- Ties a trumpet's bell stem to the valve casing beside it.
- Datum: the casing's axis, upright, 20 mm outside diameter.
- Bell stem: level, its axis 27 mm from the datum, 20.35 mm outside at this place, its radius growing by 0.064 mm per mm toward the bell.
- A cap's lower edge overhangs the casing 7.5 mm above the stem's axis height.
- Load: a 50 N knock on the bell's rim puts up to 92 N here, as push, pull or sideways force.
- Fixed by soft solder, after which the horn is buffed.
- 500 needed a year, one per horn.

The two surfaces are only 6.8 mm apart and curve in crossed directions. A short post with a shaped foot at each end fits that gap, and lost-wax casting in brass makes all three in one, with no joint between post and foot.

The feet are 10.5 mm across and 1 mm thick. One is hollowed for the upright casing, the other for the stem, including its taper, so the solder film stays thin. The upper foot edge stays 2 mm below the cap.

The post is 5 mm thick with a 6.4 mm bead. Sideways, 92 N on the full 6.8 mm bends it to about 50 MPa. In direct pull, the casing foot keeps 73 mm² of solder after its gate spot is drilled away, which means 1.3 MPa. Placing the gate there hides its mark. The sideways 92 N loads this solder harder than the pull does: 92 N × 6.8 mm on the ring's section modulus of 111 mm³ puts 5.7 MPa on its edge. Soft solder stands about 30 MPa in a short knock, so it holds.

The part in FreeCAD (millimetres):

```python
"""Rear bell brace. The origin is on the bell stem's axis: X runs toward the bell, Y up the casing, Z to the casing's axis."""

from math import radians, tan
import FreeCAD as App
import Part
from FreeCAD import Vector

SOLDER = 0.02
PITCH = 25
VALVE_X = {1: -PITCH, 2: 0, 3: PITCH}
CASING = 20
DRILL_POINT = 118
BELL_Z = -27
BELL_X = -50.5
BELL_WALL = 0.5
BELL_NECK, BELL_SEAM = (15, 9), (105, 14.8)  # the stem's ends, as (length, inside radius)
BELL_SLOPE = (BELL_SEAM[1] - BELL_NECK[1]) / (BELL_SEAM[0] - BELL_NECK[0])
FOOT, POST, POST_BEAD = 1, 5, 6.4
GATE_SPOT, GATE_DEPTH = 4.2, 0.1  # the gate under a foot is drilled away
ROUND_FOOT = 10.5


def point(d):
    return d / 2 / tan(radians(DRILL_POINT / 2))


def drilling(d, length):
    """A drilled hole: full size from z = 0 upward, its point below."""
    tip = Part.makeCone(0, d / 2, point(d), Vector(0, 0, -point(d)))
    return tip.fuse(Part.makeCylinder(d / 2, length))


def bell_radius(length):
    """Inside, along the straight cone."""
    return BELL_NECK[1] + (length - BELL_NECK[0]) * BELL_SLOPE


def host(r, slope):
    """What a foot sits on, along X."""
    return Part.makeCone(r + 20 * slope, r - 20 * slope, 40, Vector(20, 0, 0), Vector(-1, 0, 0))


def casing(r, span):
    """The valve casing, which lies across the bell."""
    return Part.makeCylinder(r, 40, Vector(0, -20, span), Vector(0, 1, 0))


def brace(near, far, span, slope):
    """A post along Z between two feet; near and far are the diameters that it joins, span is between their axes."""
    post = Part.makeCylinder(POST / 2, span)
    bead = Part.makeSphere(POST_BEAD / 2, Vector(0, 0, (span + (near - far) / 2) / 2))
    foot = Part.makeCylinder(ROUND_FOOT / 2, span)
    return (
        post.fuse(bead)
        .fuse(foot.common(host(near / 2 + FOOT + SOLDER, slope)))
        .fuse(foot.common(casing(far / 2 + FOOT + SOLDER, span)))
        .cut(host(near / 2 + SOLDER, slope))
        .cut(casing(far / 2 + SOLDER, span))
        .cut(drilling(GATE_SPOT, 1).translated(Vector(0, 0, span - far / 2 - GATE_DEPTH)))
        .removeSplitter()
    )


result = brace(2 * (bell_radius(VALVE_X[1] - BELL_X) + BELL_WALL), CASING, -BELL_Z, BELL_SLOPE)
Part.show(result)
```
